Beside a laboratory analyzer stands a tall acrylic housing with a vacuum pump in it. It needs something to stand on.

The housing's floor is a 5 mm acrylic plate, 132 mm wide and 200 mm deep. Its underside must be 32 mm above the bench, so that the lower hose hole in its wall meets the one in the machine on its right, 5 mm away. Housing, pump and flow gauge weigh 46 N together, centred, and rise 478 mm above the support.

The support should not show beyond the housing's outline. The whole unit must lift away without tools, so that the bench can be wiped. Spilt solvent may run underneath. One for each machine, 25 a year.

An upturned tray does this with one piece of sheet. I laser-cut 1.5 mm DC01 steel and fold down four 32 mm walls, so the height comes straight from the fold. The top, 118 x 196 mm, gives the acrylic floor a broad, flat face to be bonded to. The walls carry 46 N on their edges without effort. The corners stay open: they need no welding, and spilt solvent can drain out. Paint protects the steel.

The tray is smaller than the 132 x 200 mm floor, so it stays in the housing's shadow.

Its weak side is tipping. The unit only stands on the bench, with about 50 N including the base. Even with the tray centred under the housing, a sideways push at the top of 50 x 59 / 510 = 6 N starts to tip it. To the right the neighbouring machine catches it; to the left nothing does. That is the price of lifting it away without tools.

CAD program (CadQuery, mm):

```python
"""Housing base, drawn upside down: its top lies on z = 0, and the walls rise to the edges that stand on the bench."""

import cadquery as cq

SKIN = 1.5  # the sheet's thickness; every bend has an inner radius of one thickness
DARK_W = 132
DARK_D = 200
DARK_BASE_H = 32


def folded(w, length, h, t):
    """A sheet on z = 0 that runs along y, with a wall folded up on either side."""
    inside = (
        cq.Workplane("XY", origin=(0, 0, t))
        .box(w - 2 * t, length, h - t, centered=(True, True, False))
        .edges("|Y and <Z")
        .fillet(t)
    )
    return (
        cq.Workplane("XY")
        .box(w, length, h, centered=(True, True, False))
        .edges("|Y and <Z")
        .fillet(2 * t)
        .cut(inside)
    )


def pan(w, d, t, h):
    """A sheet of w x d on z = 0, with four walls folded up and open corners."""
    sides = folded(w, d - 4 * t, h, t)
    ends = folded(d, w - 4 * t, h, t).rotate((0, 0, 0), (0, 0, 1), 90)
    return sides.union(ends)


result = pan(DARK_W - 14, DARK_D - 4, SKIN, DARK_BASE_H)
```
